A running robot's thigh swings from the pelvis on a ball joint, and this is the moving half. Distances count from the ball's centre down the thigh.

- Socket: an acetal half sphere of 32.1 mm diameter, running dry.
- Thigh: a carbon tube, 20 mm outside and 16 mm inside, whose top end lies at 32 mm. A 4 mm cross pin goes through it at 52 mm.
- Load: up to 6 kN along the thigh, with 600 N sideways at the ball, repeated every stride.
- The thigh tilts up to 48 degrees from the socket's axis. A 3 mm rubber strip, wound on between 20 and 29 mm, cushions the stops. Its outside must follow a cone of 24 degrees half angle from the ball's centre.
- Two are needed a year, for use indoors.

Tilt wants a thin neck, and 6 kN wants a strong one. In 42CrMo4, quenched and tempered, a 10 mm neck is enough: 6,000 / 78.5 = 76 MPa of compression, plus 600 × 18 / 98 = 110 MPa of bending. The dry ball's friction, at a coefficient of 0.2, bends the neck too: 0.2 × 6,000 × 16 / 98 = 196 MPa. That is about 380 MPa in all, half of the 750 MPa at which this steel yields. Radii of 2 and 6 mm ease its ends. At the smaller one, under the ball, the bending is 600 × 16 / 98 + 196 = 294 MPa, and the notch raises it about 1.4 times, to 410 MPa. Even fully reversed at every stride, that stays under the fatigue limit of about 450 MPa that this steel has when polished and bare.

The 32 mm ball is cut flat 14 mm below its centre, where the neck begins. From 18 mm the neck widens as a cone to 19.6 mm, so that a strip of even thickness gives the outside cone asked for.

A 3 mm collar then sits on the tube's end and takes the thrust. Below it a 15.8 mm stem reaches 40 mm into the tube, with 0.1 mm all round for epoxy and a 4.3 mm cross hole at mid-length.

It is one turned piece, with the ball finished while held on the stem. Polish and nickel plate keep the ball smooth against the acetal. The neck and its radii are polished too, but masked from the plate, which would lower their fatigue limit.

CAD program (FreeCAD, mm):

```python
"""Hip ball. The thigh's load runs along the neck; the tendons' side pull, 600 N at most, and the dry ball's friction bend it. Together they come to about 380 MPa."""

import math
import FreeCAD as App
import Part
from FreeCAD import Vector

TUBE_D = 20
BONE_PIN_HOLE = 4.3
THIGH_TUBE_TOP = -32
BALL_D = 32
BALL_FLAT = 14
NECK_D, NECK_END, NECK_FILLET, COLLAR_D, COLLAR_T = 10, 18, 2, 19.6, 3
STEM_D, STEM_L, STEM_CHAMFER = 15.8, 40, 1  # bonded and pinned in the thigh's tube, with the collar on the tube's end
STEM_FROM = -THIGH_TUBE_TOP
THIGH_PIN_Z = THIGH_TUBE_TOP - STEM_L / 2


def ball_section():
    """z runs from the ball's centre down the thigh."""
    rim, stem, tip = math.sqrt(BALL_D ** 2 / 4 - BALL_FLAT ** 2), STEM_D / 2, STEM_FROM + STEM_L
    neck = NECK_D / 2

    # fillet between the ball's flat and the neck
    r = NECK_FILLET
    flat_end = Vector(neck + r, 0, BALL_FLAT)
    flat_mid = Vector(neck + r - r * math.sqrt(0.5), 0, BALL_FLAT + r - r * math.sqrt(0.5))
    neck_start = Vector(neck, 0, BALL_FLAT + r)

    # fillet between the neck and the collar's cone
    r = 3 * NECK_FILLET
    slope = math.atan2(COLLAR_D / 2 - neck, STEM_FROM - COLLAR_T - NECK_END)
    centre = Vector(neck + r, 0, NECK_END - r * math.tan(slope / 2))
    neck_end = Vector(neck, 0, centre.z)
    cone_mid = centre + Vector(-math.cos(slope / 2), 0, math.sin(slope / 2)) * r
    cone_start = centre + Vector(-math.cos(slope), 0, math.sin(slope)) * r

    bottom = Vector(0, 0, -BALL_D / 2)
    ball_rim = Vector(rim, 0, BALL_FLAT)
    outline = Part.makePolygon([
        cone_start,
        Vector(COLLAR_D / 2, 0, STEM_FROM - COLLAR_T),
        Vector(COLLAR_D / 2, 0, STEM_FROM),
        Vector(stem, 0, STEM_FROM),
        Vector(stem, 0, tip - STEM_CHAMFER),
        Vector(stem - STEM_CHAMFER, 0, tip),
        Vector(0, 0, tip),
        bottom,
    ])
    edges = [
        Part.Arc(bottom, Vector(BALL_D / 2, 0, 0), ball_rim).toShape(),
        Part.LineSegment(ball_rim, flat_end).toShape(),
        Part.Arc(flat_end, flat_mid, neck_start).toShape(),
        Part.LineSegment(neck_start, neck_end).toShape(),
        Part.Arc(neck_end, cone_mid, cone_start).toShape(),
    ]
    return Part.Face(Part.Wire(edges + outline.Edges))


ball = ball_section().revolve(Vector(0, 0, 0), Vector(0, 0, 1), 360)
pin_hole = Part.makeCylinder(BONE_PIN_HOLE / 2, TUBE_D, Vector(0, -TUBE_D / 2, -THIGH_PIN_Z), Vector(0, 1, 0))

result = ball.cut(pin_hole)
Part.show(result)
```
